- Carries an ultrasonic range sensor on a sweeping servo at the nose of a small robot; 2 a year.
- Datum: servo axis at the top face of its arm, x rearward.
- Arm: 9 wide, 4 thick, reaching back to x 28.5, tapped M3 at x 16 and 24. The servo's centre screw stands 3 above it, with a head 5.5 across.
- Sensor: board 45 x 20 x 1.6, with holes for 1.7 mm screws at (±20.5, ±8.3) from its middle. Two cans, 16 across and 12 long, face forward, 26 apart. Pins and plug face back.
- The beam is 15° wide and sits about 104 above the floor. It mustn't meet the floor within 2 m.
- The cable, 4.6 thick, must not tug at the plug through 90° of sweep to each side.
- A straight driver must reach every screw.

Level, the beam's lower edge would meet the floor at 104 / tan 7.5° = 0.8 m. The hood therefore tips up by 5°, which moves that point to 2.4 m.

It is a PLA sleeve, 50 x 28 x 22.5 mm with 2.2 mm walls, printed on its mouth with support under the pedestal only. The board goes in from behind against four corner bosses, and the cans stand 3.5 mm out of the mouth.

A pedestal below straddles the arm in a groove 9.4 mm wide and 1.5 mm deep, which takes the turning load. One countersunk screw holds it at x 24. That lies 5.6 mm behind the roof's rear edge, so a driver comes straight down. The floor has a notch over the centre screw.

A tab runs on to 43.5 mm behind the mouth. Its waist, 5 mm wide, takes a cable tie, so the sweep pulls on the tab and not on the plug.

CAD program (FreeCAD, mm):

```python
"""Sensor hood.

Built from the middle of its front opening, x to the rear along the sleeve and z toward its roof.
HOOD_ON_HORN places that frame on the brief's datum, the servo axis at the top face of the arm.
"""

import FreeCAD as App
import Part
from FreeCAD import Vector

TINY_PILOT = 1.3
FIT = 0.2  # room round a part that lies in a printed seat
LEAD_IN = 0.4
CENTRE_SCREW_D = 3
CENTRE_CLEAR = 3.4
SUNK_HEAD_D = 2.24 * CENTRE_SCREW_D  # ISO 10642
POCKET_W = 20.6
HUB_D = 9
ARM_SEAT = 1.5
ARM_HOLES = [(16, 0), (24, 0)]
ARM_L = ARM_HOLES[-1][0] + HUB_D / 2
HOLDER_W = 30.4
HOLDER_WALL = (HOLDER_W - POCKET_W) / 2
ARM_COVER = HOLDER_WALL - ARM_SEAT  # under the head of a screw into a servo arm
HOOD_W, HOOD_H, HOOD_L, HOOD_T, HOOD_R = 50, 28, 22.5, 2.2, 5.5
HOOD_PITCH, HOOD_AHEAD, HOOD_LIFT, NOTCH_W, NOTCH_L = 5, 6.5, 7.5, 14, 11
HOOD_INNER_R, HOOD_EDGE_R = 2, 1
PEDESTAL_FROM, PEDESTAL_W = 5, 14  # behind the sweep axis
HOOD_TAB_W, HOOD_TIE_X = 8, 38.5  # behind the hood's mouth
SONAR_W = 45
SONAR_H = 20
SONAR_SET = 8.5
SONAR_HOLES = [(i * 20.5, j * 8.3) for i in (-1, 1) for j in (-1, 1)]
TIE_WEB = 5
TIE_W = 2.5
HOOD_ON_HORN = App.Placement(
    Vector(-HOOD_AHEAD, 0, HOOD_LIFT), App.Rotation(Vector(0, 1, 0), HOOD_PITCH)
) * App.Placement(Vector(0, 0, HOOD_H / 2), App.Rotation())

X = Vector(1, 0, 0)
Z = Vector(0, 0, 1)


def rounded_block(length, width, height, radius):
    """Block along x from the YZ plane, centred on the x axis, with its long edges rounded."""
    block = Part.makeBox(length, width, height, Vector(0, -width / 2, -height / 2))
    return block.makeFillet(radius, [e for e in block.Edges if e.BoundBox.XLength > length / 2])


horn = HOOD_ON_HORN.inverse().toMatrix()
boss_r, boss_l = 5.3, 4.5
bore_w, bore_h = HOOD_W - 2 * HOOD_T, HOOD_H - 2 * HOOD_T
bore = rounded_block(HOOD_L, bore_w, bore_h, HOOD_INNER_R)

hood = rounded_block(HOOD_L, HOOD_W, HOOD_H, HOOD_R)
hood = hood.makeFillet(HOOD_EDGE_R, [e for e in hood.Edges if e.BoundBox.XMax < 0.01])
hood = hood.cut(bore)
mouth = [
    e
    for e in hood.Edges
    if all(
        v.X > HOOD_L - 0.01 and abs(v.Y) < bore_w / 2 + 0.01 and abs(v.Z) < bore_h / 2 + 0.01
        for v in e.Vertexes
    )
]
hood = hood.makeChamfer(LEAD_IN, mouth)

# pedestal that straddles the servo's arm, and reaches out behind the roof
pedestal = Part.makeBox(
    ARM_L - PEDESTAL_FROM,
    PEDESTAL_W,
    HOOD_LIFT + ARM_SEAT,
    Vector(PEDESTAL_FROM, -PEDESTAL_W / 2, -ARM_SEAT),
).transformed(horn)
pedestal = pedestal.cut(rounded_block(HOOD_TIE_X, bore_w, bore_h, HOOD_INNER_R))

# waisted tab that the cable is tied to
waist_from = HOOD_TIE_X - TIE_W - 0.25
waist_to = HOOD_TIE_X + TIE_W + 0.25
side = [
    (0, HOOD_TAB_W / 2),
    (waist_from, HOOD_TAB_W / 2),
    (waist_from, TIE_WEB / 2 + 1.4),
    (waist_from + 1.4, TIE_WEB / 2),
    (waist_to - 1.4, TIE_WEB / 2),
    (waist_to, TIE_WEB / 2 + 1.4),
    (waist_to, HOOD_TAB_W / 2),
    (HOOD_TIE_X + 2 * TIE_W, HOOD_TAB_W / 2),
]
outline = side + [(x, -y) for x, y in reversed(side)]
points = [Vector(x, y, -HOOD_H / 2) for x, y in outline + outline[:1]]
tab = Part.Face(Part.makePolygon(points)).extrude(Vector(0, 0, HOOD_T))

# corner bosses for the sensor
bosses = []
for i in (-1, 1):
    for j in (-1, 1):
        y, z = i * SONAR_W / 2, j * (SONAR_H + 1) / 2
        cone_l = SONAR_SET - boss_l
        cone = Part.makeCone(1.1, boss_r, cone_l, Vector(0, y, z), X)
        boss = Part.makeCylinder(boss_r, boss_l, Vector(cone_l, y, z), X)
        bosses.append(boss.fuse(cone).common(bore))

hood = hood.multiFuse([pedestal, tab] + bosses).removeSplitter()

for y, z in SONAR_HOLES:
    hood = hood.cut(Part.makeCylinder(TINY_PILOT / 2, SONAR_SET, Vector(0, y, z), X))

# notch round the centre screw
notch = Part.makeBox(2 * NOTCH_L, NOTCH_W, HOOD_T, Vector(-NOTCH_L, -NOTCH_W / 2, -HOOD_H / 2))
notch = notch.makeFillet(3, [e for e in notch.Edges if e.BoundBox.ZLength > HOOD_T / 2])
hood = hood.cut(notch)

seat_w = HUB_D + 2 * FIT
seat = Part.makeBox(2 * ARM_L, seat_w, ARM_SEAT, Vector(-ARM_L, -seat_w / 2, -ARM_SEAT))
hood = hood.cut(seat.transformed(horn))

screw_x, screw_y = ARM_HOLES[-1]
sink = (SUNK_HEAD_D - CENTRE_CLEAR) / 2
for tool in (
    Part.makeCylinder(CENTRE_CLEAR / 2, ARM_COVER, Vector(screw_x, screw_y, 0), Z),
    Part.makeCone(
        CENTRE_CLEAR / 2, SUNK_HEAD_D / 2, sink, Vector(screw_x, screw_y, ARM_COVER - sink), Z
    ),
    Part.makeCylinder(SUNK_HEAD_D / 2 + FIT, HOOD_LIFT, Vector(screw_x, screw_y, ARM_COVER), Z),
):
    hood = hood.cut(tool.transformed(horn))

result = hood.removeSplitter()
Part.show(result)
```
